- Stiffens a conveyor casing's outer wall, a 3 mm stainless sheet, where it carries the outer end of the head shaft.
- Datum: the shaft's axis. Positions are (rearward, up) in mm.
- A bush housing 56 mm in diameter stands out of the wall here, with a weld round its foot.
- The wall has M8 threads at (64, 200), (−56, 145), (−111, 50) and (−26, −105).
- When shut, a hinged lid's side flap hangs in the same plane. Its lower edge runs from (−131, 175) to (224, 335).
- Load: the shaft's share of a chain pull of up to 1.5 kN.
- Rain, juice and wash water.
- 300 a year.

A thin sheet dishes where a shaft pushes on it. A second sheet of 3.04 mm 304, screwed flat against it, doubles the thickness over a wide area round the housing.

The outline is a five-sided plate that takes in the four threads. Its upper edge rises at about 25°, nearly parallel to the lid's flap, and stays about 20 mm below it, so the lid can shut. The corners are rounded to 20 mm.

The middle hole is 72 mm. That leaves 8 mm all round the 56 mm housing, room for its weld, so the doubler lies flat on the wall. Four 9 mm holes take the M8 screws. The plate is laser-cut with no bends, and powder-coated.

CAD program (CadQuery, mm):

```python
"""Head doubler. Stiffens the outer head plate round the shaft's boss.
x runs rearward and y up, from the ground under the machine's axle; the shaft's axis, the brief's datum, lies at HEAD, (-789, 2800)."""

import math
import cadquery as cq


def cos(a):
    return math.cos(math.radians(a))


def tan(a):
    return math.tan(math.radians(a))


T3 = 3.04
CLEAR = {4: 4.5, 6: 6.6, 8: 9, 10: 11, 12: 13.5, 16: 17.5, 20: 22}
CASE_DEPTH = 340
LEAN = 12
LID_FOOT = (-935, 2930)


def column(z, back=0):
    """The point at height z that lies so far behind the column's front face."""
    return (LID_FOOT[0] - (LID_FOOT[1] - z) * tan(LEAN) + back / cos(LEAN), z)


HEAD = column(2800, CASE_DEPTH / 2)
HEAD_BOSS = 56
HEAD_DOUBLER = [(-880, 2970), (-690, 3060), (-690, 2815), (-825, 2650), (-950, 2755)]
DOUBLER_SCREWS = [(-725, 3000), (-845, 2945), (-900, 2850), (-815, 2695)]


result = (
    cq.Workplane("XY")
    .polyline(HEAD_DOUBLER)
    .close()
    .extrude(T3)
    .edges("|Z")
    .fillet(20)
    .faces(">Z")
    .workplane(origin=(0, 0, 0))
    .pushPoints([HEAD])
    .hole(HEAD_BOSS + 16)
    .pushPoints(DOUBLER_SCREWS)
    .hole(CLEAR[8])
)
```
